- Front half of a toy robot's head. The rear half closes on it at y = 0.
- Datum: head centre; x left, y back, z up, in mm.
- Two eye inserts, 19 across the front, 2.4 thick, widening inward at 22° per side. Centres (±11.4, −25.5, 2.4), facing 17° outward and 7° up. They are pushed in from behind.
- Circuit board (the eye board): front face at y = −13.5, holes at x = 0, z = 11.8 and −7.4.
- Light baffle: two tubes by which that board holds the eyes in their seats. Its 1.2 web lies on the board's front, with 4.5 holes round the board's two posts.
- Rubber microphone boot, 6.2 diameter, 4 long, front end at (0, −24.3, −16.6).
- Touch foil, 11 x 8, under the crown.
- Ears: 23 discs on 12 square stubs, at z = −2, seated at x = ±27.6. A 16.5 flange on each stub, its outer face at x = ±25.15, keeps the ear in.
- Neck collar: 16.8 (x) by 13 (y), gripped from z = −29.7 to −27.6.
- Rear half's holes for 2 mm screws: (±16.5, 16) and (±14.5, −16.5).
- 330 g robot, 850 mm fall: 2.8 J.
- 50,000 a year.

The shell must locate many things from one side, so everything is shaped to draw along y in a plain two-plate mould. ABS takes the fall and holds tapping screws; the wall is 2.2 mm.

The eyes decide the tooling. Turned 17° and 7°, they face 18.4° off the pull. Their 22° cone still leaves 3.6° of draft on the tightest side, so the core forms both seats without slides, and no eye can come out forwards.

Four 4.2 mm posts run 1 mm past the seam into the rear half and align it. A 1.2 mm lip does the same over the crown. The two halves' neck opening measures 12.92 mm across the collar's 13 mm flats, so the head screws draw it tight. Half of each ear's seat is cut in the seam, which saves fasteners there.

The microphone's socket starts at 5.92 mm and squeezes the 6.2 mm boot. A flat under the crown takes the foil.

CAD program (build123d, mm):

```python
"""Face shell."""

import math
from bisect import bisect
from functools import cache
from itertools import accumulate
from build123d import *

TORSO_H = 64
HEAD_Z = 94                 # middle of the head over the torso's underside
HEAD_ROWS = [(-25, -19.8, 19.8, -22, 18.5, 2.6), (-21.3, -23.5, 23.5, -25.2, 21.5, 2.8), (-14, -26.9, 26.9, -27.3, 25, 2.8), (-4, -28.7, 28.7, -28.6, 26.5, 2.7), (5, -28.3, 28.3, -28, 26, 2.65),
             (13.3, -25.4, 25.4, -25.6, 23, 2.6), (20, -19.5, 19.5, -20, 17.5, 2.5), (24.3, -12.2, 12.2, -12.6, 11, 2.4), (26.3, -5.5, 5.5, -5.5, 5, 2.2), (26.7, -1.5, 1.5, -1.5, 1.4, 2)]
NECK_D = 28.4
HELMET_RIM = [(-19, 33), (-17.2, 22), (-16, 13), (-16.6, 0), (-16.6, -10), (-12.7, -16.8), (-5, -20.5), (3, -21.3)]
CROWN_EDGE = [(-16.5, 33), (-15, 23.5), (-12, 17.3), (-7.7, 12.3), (3, 9)]
HELMET_STEP, CROWN_STEP = 1.2, 1.6
EYE_AT, EYE_YAW, EYE_PITCH, EYE_ROLL = (11.4, -25.5, 2.4), 17, 7, 25
EYE_D = 19
EYE_T = 2.4
EYE_CONE = 22
MOUTH_Z, MOUTH_D = -16.6, 2.8
EAR_Z, EAR_X, EAR_D = -2, 27.6, 23
HEAD_WALL = 2.2
LEG_WALL = 1.6
LEAN = math.tan(math.radians(1.5))      # draft of the skins at their seam
FLAT_DRAFT, RIB_DRAFT = 1, 0.6          # degrees
PILOT = 1.6
BOSS = 4.2
KEY_PLAY = 0.2                          # across a key that only locates
GRIP = 0.04                             # by which a crush rib or a clamped flat is drawn into the key that it holds
SOCKET = 1                              # a boss enters its mate by so much
COLLAR_GROOVE = (-1.9, 0.2)
COLLAR_LIP = (2.2, 2.6, 1.3)
COLLAR_KEY, COLLAR_KEY_R = (16.8, 13), 4.5              # the neck that leg or head closes on
NECK_Z = TORSO_H + 0.5                                  # the head's end face
BOARD_T = 1.2
HEAD_SCREWS = [(x * k, z) for x, z in ((16.5, 16), (14.5, -16.5)) for k in (-1, 1)]
EYE_BOARD_Y, EYE_BOARD_Z = -12.3, 2.2
EYE_HOLES = [(0, 9.6), (0, -9.6)]
BOOT_D, BOOT_L, BOOT_Y = 6, 4, -24.3
FOIL = Pos(0, -8, 23.5) * Rot(16.5, 0, 0)                 # the flat under the crown
EAR_STUB = 12


def even(rows, count=22):
    """Rows at even steps, on curves that pass through the given ones without overshooting."""
    steps = [math.hypot(b[0] - a[0], max(abs(v - u) for u, v in zip(a[1:5], b[1:5]))) for a, b in zip(rows, rows[1:])]
    rates = [[(v - u) / h for u, v in zip(a, b)] for a, b, h in zip(rows, rows[1:], steps)]
    slopes = [rates[0], *([2 * p * q / (p + q) if p * q > 0 else 0 for p, q in zip(a, b)] for a, b in zip(rates, rates[1:])), rates[-1]]
    out = []
    for i in range(count):
        s, k = i * sum(steps) / (count - 1), 0
        while k < len(steps) - 1 and s > steps[k]:
            s, k = s - steps[k], k + 1
        t, h = s / steps[k], steps[k]
        out.append([(1 + 2 * t) * (1 - t) ** 2 * a + t * (1 - t) ** 2 * h * p + t * t * (3 - 2 * t) * b + t * t * (t - 1) * h * q
                    for a, b, p, q in zip(rows[k], rows[k + 1], slopes[k], slopes[k + 1])])
    return out


def inset_rows(rows, inset, floor=None):
    """The same shape, smaller by inset on every side; by floor at its lower end, if that is given."""
    def shrunk(low, high, below):
        return lambda v: low + below + (v - low) * (high - low - below - inset) / (high - low)
    z = shrunk(rows[0][0], rows[-1][0], inset if floor is None else floor)
    x = shrunk(min(r[1] for r in rows), max(r[2] for r in rows), inset)
    front, back = -min(r[3] for r in rows), max(r[4] for r in rows)
    return [(z(r[0]), x(r[1]), x(r[2]), r[3] * (1 - inset / front), r[4] * (1 - inset / back), r[5]) for r in even(rows)]


def spaced(fine, count):
    """Points at even steps along a chain of points."""
    run = [0, *accumulate((b - a).length for a, b in zip(fine, fine[1:]))]
    spots = [(min(bisect(run, s := run[-1] * k / count), len(run) - 1) - 1, s) for k in range(count + 1)]
    return [fine[i] + (fine[i + 1] - fine[i]) * ((s - run[i]) / (run[i + 1] - run[i])) for i, s in spots]


def bulge(turn, n):
    """A point of the unit outline of fullness n."""
    return [math.copysign(abs(v) ** (2 / n), v) if abs(v) > 1e-9 else 0 for v in (math.cos(turn), math.sin(turn))]


def half_section(z, x0, x1, front, back, n, side, tilt):
    """The outline at one height on one side of the seam, and a little past it; tilt gives flat ends their draft."""
    deep, half, past = (back if side > 0 else -front), (x1 - x0) / 2, 0.5
    lean = min(LEAN * deep, 0.3 * half)
    flat = [((x0 + x1) / 2 + (half - lean * s) * c, s * (deep + past) - past) for c, s in (bulge(k * math.pi / 300, n) for k in range(301))]
    points = spaced([Vector(x, side * y, z + tilt * y) for x, y in flat], 16)
    ways = [Vector(-lean, way * side * deep, way * tilt * deep).normalized() * (points[1] - points[0]).length for way in (1, -1)]
    return Wire([Edge.make_spline(points, ways, parameters=list(range(17)), scale=False), Edge.make_line(points[-1], points[0])])


def half_skin(rows, side, inset=0.0, floor=None):
    """A smooth solid through the rows, on one side of the seam."""
    rows, tilt = inset_rows(rows, inset, floor), math.tan(math.radians(FLAT_DRAFT))
    return Solid.make_loft([half_section(*r, side, tilt * (1 - 2 * k / (len(rows) - 1))) for k, r in enumerate(rows)])


def closed(curve, corners):
    """The face within a spline and straight lines from its end, round the corners, to its start."""
    points = [curve[-1], *corners, curve[0]]
    return Face(Wire([Edge.make_spline([Vector(p) for p in curve]), *(Edge.make_line(a, b) for a, b in zip(points, points[1:]))]))


def across(curve, corners):
    """All that lies within a profile (y, z) seen from the side."""
    return Solid.extrude(closed([(-60, *p) for p in curve], [(-60, *p) for p in corners]), (120, 0, 0))


def seam_prism(rows, inset, length):
    """The skin's outline at the seam, drawn out backward."""
    right = [Vector(r[2], 0, r[0]) for r in inset_rows(rows, inset)]
    left = [Vector(-p.X, 0, p.Z) for p in right]
    edges = [Edge.make_spline(right), Edge.make_line(right[-1], left[-1]), Edge.make_spline(left), Edge.make_line(left[0], right[0])]
    return Solid.extrude(Face(Wire(edges)), (0, length, 0))


def turned(points, smooth=False):
    """A solid of revolution about z through points (z, radius)."""
    rim = [Vector(0, r, z) for z, r in points]
    ends = [Vector(0, 0, rim[-1].Z), Vector(0, 0, rim[0].Z)]
    return Solid.revolve(closed(rim, ends) if smooth else Face(Wire.make_polygon([*rim, *ends])), 360, Axis.Z)


def slab(x0, x1, y0, y1, z0, z1):
    return Solid.make_box(abs(x1 - x0), abs(y1 - y0), abs(z1 - z0), Plane((min(x0, x1), min(y0, y1), min(z0, z1))))


def one_side(side):
    return slab(-70, 70, 0, 70 * side, -90, 90)


def rod(at, way, d, length, d_end=None):
    """A cylinder or a cone from a point along a direction."""
    plane = Plane(at, z_dir=way)
    return Solid.make_cylinder(d / 2, length, plane) if d_end is None else Solid.make_cone(d / 2, d_end / 2, length, plane)


def boss(at, way, d, length, draft=RIB_DRAFT):
    """A round boss or well, d across at the point, that widens from there by its draft."""
    return rod(at, way, d, length, d + 2 * length * math.tan(math.radians(draft)))


def rounded(w, h, r, plane):
    """The outline of a rectangle with round corners."""
    outline = Wire.make_rect(w, h)
    return plane * (outline.fillet_2d(r, outline.vertices()) if r else outline)


def block(at, way, w, h, length, r=0.0, draft=0.0):
    """A block w x h at the point (w along x, or along y if it runs along x) that widens by its draft."""
    plane, more = Plane(at, x_dir=(0, 1, 0) if way[0] else (1, 0, 0), z_dir=way), length * math.tan(math.radians(draft))
    if not draft:
        return Solid.extrude(Face(rounded(w, h, r, plane)), Vector(way) * length)
    return Solid.make_loft([rounded(w, h, r, plane), rounded(w + 2 * more, h + 2 * more, r and r + more, plane.offset(length))], ruled=True)


def rib(x0, x1, z0, z1, tip, side, length=36):
    """A drafted rib of a shell, from its edge at y = tip into the wall."""
    return block(((x0 + x1) / 2, tip, (z0 + z1) / 2), (0, side, 0), abs(x1 - x0), abs(z1 - z0), length, draft=RIB_DRAFT)


def between(x0, x1, side):
    """All between two flats across x that lean in from the seam."""
    return block(((x0 + x1) / 2, -side, 0), (0, side, 0), x1 - x0, 200, 60, draft=-FLAT_DRAFT)


def screw_post(x, z, tip, side=-1):
    return boss((x, tip, z), (0, side, 0), BOSS, 38)


def pilot_hole(at, way, depth):
    """The hole that a tapping screw cuts its thread in, with a lead-in and draft."""
    r = PILOT / 2 + 0.03
    return Plane(at, z_dir=way) * turned([(0, 1.05), (0.4, r), (depth, r - depth * math.tan(math.radians(RIB_DRAFT)))])


def pilot(x, z, tip, depth, side=-1):
    return pilot_hole((x, tip, z), (0, side, 0), depth)


def prism(points, way):
    return Solid.extrude(Face(Wire.make_polygon(points)), way)


def key_way(z, way):
    """The opening by which a leg or the head closes on its collar; the screws draw its flats tight."""
    return block((0, 0, z), (0, 0, way), COLLAR_KEY[0] + KEY_PLAY / 2, COLLAR_KEY[1] - 2 * GRIP, 4, COLLAR_KEY_R)


def collar_land(side):
    """The flat on a leg's or the head's end face that bears on the collar's shoulder, in the collar's frame."""
    (w, h), (more_w, more_h, _) = COLLAR_KEY, COLLAR_LIP
    return block((0, 0, COLLAR_GROOVE[1]), (0, 0, -1), w + more_w, h + more_h, 1, COLLAR_KEY_R + 2) & one_side(side)


def collar_ribs(side):
    """Three crush ribs under that end wall, which wedge it in the collar's groove."""
    (w, h), floor = COLLAR_KEY, COLLAR_GROOVE[0]
    beside = [rib(k * (w / 2 + 0.05), k * (w / 2 + 0.85), floor, floor + 1, 0, side, 20) for k in SIDES]
    return [*beside, rib(-0.4, 0.4, floor - GRIP + 0.01, floor + 1, side * (h / 2 - 0.5), side, 14)]


SIDES = (-1, 1)
CUT = Mode.SUBTRACT
KEEP = Mode.INTERSECT
NECK_END = NECK_Z - HEAD_Z
HELMET_HEM = HELMET_RIM[-1][1]
HEAD_JOINT = SOCKET
NECK_AT = Pos(0, 0, NECK_END) * Rot(0, 180, 0)      # the collar's frame


def helmet_zone(side, back=0.0):
    """Where the helmet stands proud of face and chin; back: so much short of its rim."""
    if side > 0:
        return prism([(-60, -3, HELMET_HEM + back - 0.2), (-60, 40, HELMET_HEM + back + 2), (-60, 40, 40), (-60, -3, 40)], (120, 0, 0))
    return across([(y + back, z + back) for y, z in HELMET_RIM], [(3 + back, 40)])


def neck_stub(side, inset):
    """The neck under the chin, with draft on its end face."""
    r = NECK_D / 2 - inset
    flare = turned([(NECK_END - 1, r), (NECK_END + 1.5 + inset / 2, r), (NECK_END + 3.4 + inset, r + 1.2), (NECK_END + 4.9 + inset, r + 3.2), (NECK_END + 6.6 + inset, r + 3.7)], smooth=True)
    above = Pos(0, 0, NECK_END + inset * LEG_WALL / HEAD_WALL) * Rot(side * FLAT_DRAFT, 0, 0) * slab(-30, 30, -0.4 * side, 30 * side, 0, 20)
    return flare & above


@cache
def head_room(side, depth=HEAD_WALL):
    """All that lies so deep under the skin; the wall follows the helmet's step."""
    with BuildPart() as room:
        add(half_skin(HEAD_ROWS, side, depth))
        add(half_skin(HEAD_ROWS, side, depth - 1.1) & helmet_zone(side, depth * 1.2))
        add(neck_stub(side, depth))
        add(between(-EAR_X + depth, EAR_X - depth, side), mode=KEEP)
    return room.part


def head_body(side):
    with BuildPart() as body:
        add(half_skin(HEAD_ROWS, side))
        if side < 0:
            add(half_skin(HEAD_ROWS, side, -HELMET_STEP) & helmet_zone(side))
        add(half_skin(HEAD_ROWS, side, -CROWN_STEP) & (across(CROWN_EDGE, [(3, 40)]) if side < 0 else helmet_zone(side)))
        add(neck_stub(side, 0))
        add(one_side(side), mode=KEEP)
    return body.part


def head_notches(side):
    """Seats of the ears, and the key of the neck collar."""
    core = block((0, -side, EAR_Z), (0, side, 0), 2 * EAR_X, 40, 14, draft=0.8)
    recesses = [rod((k * (EAR_X - 1), 0, EAR_Z), (k, 0, 0), EAR_D + 0.3, 8) - core for k in SIDES]
    bores = [block((k * (EAR_X - 3), 0, EAR_Z), (k, 0, 0), EAR_STUB + 0.2, EAR_STUB + 0.2, 4, 4) for k in SIDES]
    return [*recesses, *bores, key_way(NECK_END - 1, 1)]


def crown_lip(side):
    """The lip of the face shell over the crown, or its rebate in the rear shell."""
    zone = slab(-40, 40, -1, 3, 13, 40)
    if side < 0:
        return (seam_prism(HEAD_ROWS, -0.3, 1.2) - seam_prism(HEAD_ROWS, HEAD_WALL - 1.18, 1.2)) & zone
    return seam_prism(HEAD_ROWS, -0.42, 1.4) & zone.moved(Pos(0, 0, -0.3))


def eye_at(k):
    """An eye's place on the face (k: 1 the left one), +z outward and +y toward its dots."""
    return Pos(k * EYE_AT[0], *EYE_AT[1:]) * Rot(0, 0, k * EYE_YAW) * Rot(90 - EYE_PITCH, 0, 0) * Rot(0, 0, k * EYE_ROLL)


def eye_radius(z):
    return EYE_D / 2 - z * math.tan(math.radians(EYE_CONE))


def eye_holes(play=0.04):
    """Cones that widen inward, so that no eye can come out; the eye board flexes to take up their tolerance."""
    return [eye_at(k) * turned([(z, eye_radius(z) + play) for z in (-EYE_T - 0.8, 3)]) for k in SIDES]


def mouth():
    return Plane((0, BOOT_Y, MOUTH_Z), z_dir=(0, -1, 0)) * turned([(0, MOUTH_D / 2), (1.3, MOUTH_D / 2), (5, MOUTH_D / 2 + 2.8)])


def boot_seat():
    return boss((0, BOOT_Y, MOUTH_Z), (0, 1, 0), BOOT_D - 0.08, BOOT_L, FLAT_DRAFT)


def make_face_shell():
    board_y = EYE_BOARD_Y - BOARD_T
    posts = [screw_post(x, z, HEAD_JOINT) for x, z in HEAD_SCREWS]
    with BuildPart() as room:
        add(head_room(-1))
        add(posts, mode=CUT)
        add([screw_post(x, EYE_BOARD_Z + y, board_y) for x, y in EYE_HOLES], mode=CUT)
        add(boss((0, BOOT_Y + BOOT_L, MOUTH_Z), (0, -1, 0), BOOT_D + 2.2, 10, FLAT_DRAFT), mode=CUT)      # the microphone's socket
        add(FOIL * slab(-6.5, 6.5, -14, 6, 0, 6), mode=CUT)
        add([NECK_AT * rib for rib in collar_ribs(-1)], mode=CUT)
    with BuildPart() as shell:
        add(head_body(-1))
        add(room.part, mode=CUT)
        add([crown_lip(-1), NECK_AT * collar_land(-1), *(post & one_side(1) for post in posts)])
        add(head_notches(-1), mode=CUT)
        add([*eye_holes(), mouth(), boot_seat()], mode=CUT)
        add([pilot(x, z, HEAD_JOINT, 16 if z > 0 else 18.5) for x, z in HEAD_SCREWS], mode=CUT)
        add([pilot(x, EYE_BOARD_Z + y, board_y, 10.7) for x, y in EYE_HOLES], mode=CUT)
    return shell.part


result = make_face_shell()
```
